This part joins a patrol robot's wheel to its axle. Datum: the outer face of the axle's outer bearing, with distances counted outward.

- Axle: 24 mm seat with an 8 × 7 × 25 mm parallel key, centred at 14 mm, its top 15 mm from the axis. An M16 nut and a 35 mm washer clamp the part at 33 mm against the bearing's inner ring, 25 to 33.6 mm in diameter.
- Shaft seal: its lip runs on a 35 mm diameter, between 4 and 11 mm.
- Bearing housing: 60 mm outside, ends at 12 mm.
- Wheel: seats at 29 mm, centred by a 42 mm bore, with four M8 bolts on an 80 mm circle.

The peak torque is 67 N m, and a kerb gives 1.7 kN. Wet grit reaches it. The wheel comes off for each tyre change. 480 a year.

Everything but the key and the bolts is round, so the hub is turned from bar, its keyway broached and its four holes tapped.

A 35 mm sleeve, 17 mm long, carries the seal lip and presses on the bearing's inner ring. A long chamfer on its end leads the lip on. The flange then starts 5 mm outside the housing. It is 100 mm across and 12 mm thick, which gives the M8 bolts one and a half diameters of thread. A 4 mm spigot centres the wheel, so the bolts only clamp.

At 67 N m the key presses with 67 / 0.012 = 5,580 N on 3.7 × 17 mm of straight flank, or 89 MPa. Aluminium bears that, and 7075-T6 gives strong threads for bolts that are opened at every tyre change. Hard anodising, 25 µm thick, gives the lip a hard track against grit.

The part in OpenSCAD (millimetres):

```openscad
// Hub.

$fn = 192;

SEAL = [35, 7];
SEAT_D = 24;
HUB_SLEEVE = 17;
HUB_FLANGE = [100, 12];
HUB_L = 33;
WHEEL_PILOT = 42;
WHEEL_CIRCLE = 80;
KEY = [8, 7, 25];
KEY_DEEP = 4;
BOLT_TURN = 16;
eps = 0.01;

sleeve = SEAL[0] / 2;
flange = HUB_FLANGE[0] / 2;
face = HUB_SLEEVE + HUB_FLANGE[1];
pilot = WHEEL_PILOT / 2 - 0.02;

HUB_OUTSIDE = [
    [sleeve - 1.2, 0], [sleeve, 3], [sleeve, HUB_SLEEVE],
    [flange - 0.5, HUB_SLEEVE], [flange, HUB_SLEEVE + 0.5],
    [flange, face - 0.5], [flange - 0.5, face],
    [pilot, face], [pilot, HUB_L - 0.8], [pilot - 0.8, HUB_L]
];
HUB_BORE = [
    [SEAT_D / 2 + 0.5, HUB_L], [SEAT_D / 2, HUB_L - 0.5],
    [SEAT_D / 2, 0.5], [SEAT_D / 2 + 0.5, 0]
];
HUB_KEYWAY = SEAT_D / 2 - KEY_DEEP + KEY[1] + 0.3;

module keyway() {
    translate([0, -KEY[0] / 2, -eps])
        cube([HUB_KEYWAY, KEY[0], HUB_L + 2 * eps]);
}

module wheel_bolts(d) {
    for (k = [0 : 3])
        rotate([0, 0, BOLT_TURN + 90 * k])
            translate([WHEEL_CIRCLE / 2, 0, HUB_SLEEVE - eps])
                cylinder(d = d, h = HUB_FLANGE[1] + 2 * eps);
}

module hub() {
    difference() {
        rotate_extrude()
            polygon(concat(HUB_OUTSIDE, HUB_BORE));
        keyway();
        wheel_bolts(8);
    }
}

hub();
```
